Each stack of motor drivers on our walking robot ends in an open circuit board full of capacitors at 81 V. Design its cover: it keeps fingers and dropped tools off, and lets warm air out.

The board is 76 x 56 mm. Four hexagon pillars stand on it at 60 x 40 mm, 12 mm high, each with an M3 thread in its top. Measured from the board's centre, the two live screws sit at x = -31, y = 2.5 and 11.5; no opening may lie over them. A plastic guard round both, 11.7 mm high, already shuts them in from the sides, and the board is varnished. The cover carries no load beyond a knock. The laboratory is dry. We need 12 a year.

The sides stay open, 12 mm high, and the live screws sit only 7 mm from the board's edge; but the guard shuts them in there, and varnish covers the rest of the board. So a flat plate on the four pillars is enough, and there is nothing to bend. I laser-cut it from 1.5 mm 5052 and paint it.

It has the board's outline, 76 x 56 mm with 3 mm corners, and so covers the board to its edges. Four 3.4 mm holes on 60 x 40 mm take M3 button screws.

Air leaves through twelve 4 mm holes in the middle, on an 11 mm grid. They are too small for a finger. The nearest edge of a hole lies 18.5 mm from the centre, so the live screws at 31 mm stay under solid metal. A thin tool pushed through a hole, or in at the open sides, could still reach the capacitors, less than 12 mm below, and scratch through their varnish, so the 81 V supply must be off before anyone uses a tool here, even with the cover on. The board's capacitors keep their charge for a while after that: with the cover off, a meter across the two live screws must read close to 0 V before anyone works here.

CAD program (FreeCAD, mm):

```python
"""Stack lid."""

import FreeCAD as App
import Part
from FreeCAD import Vector

CLEARANCE = {3: 3.4, 4: 4.5, 5: 5.5, 6: 6.6}
TIER, TIER_HOLES, TIER_CORNER_R = (76, 56), (60, 40), 3
STACK_LID_T = 1.5


def grid(a, b, nx=2, ny=2):
    return [
        Vector((i - (nx - 1) / 2) * a, (j - (ny - 1) / 2) * b, 0)
        for i in range(nx)
        for j in range(ny)
    ]


def tier_plate(thickness, hole):
    length, width = TIER
    plate = Part.makeBox(length, width, thickness, Vector(-length / 2, -width / 2, 0))
    corners = [e for e in plate.Edges if e.BoundBox.ZLength > thickness / 2]
    plate = plate.makeFillet(TIER_CORNER_R, corners)
    return plate.cut([Part.makeCylinder(hole / 2, thickness, p) for p in grid(*TIER_HOLES)])


lid = tier_plate(STACK_LID_T, CLEARANCE[3])
lid = lid.cut([Part.makeCylinder(2, STACK_LID_T, p) for p in grid(11, 11, 4, 3)])

result = lid
Part.show(result)
```
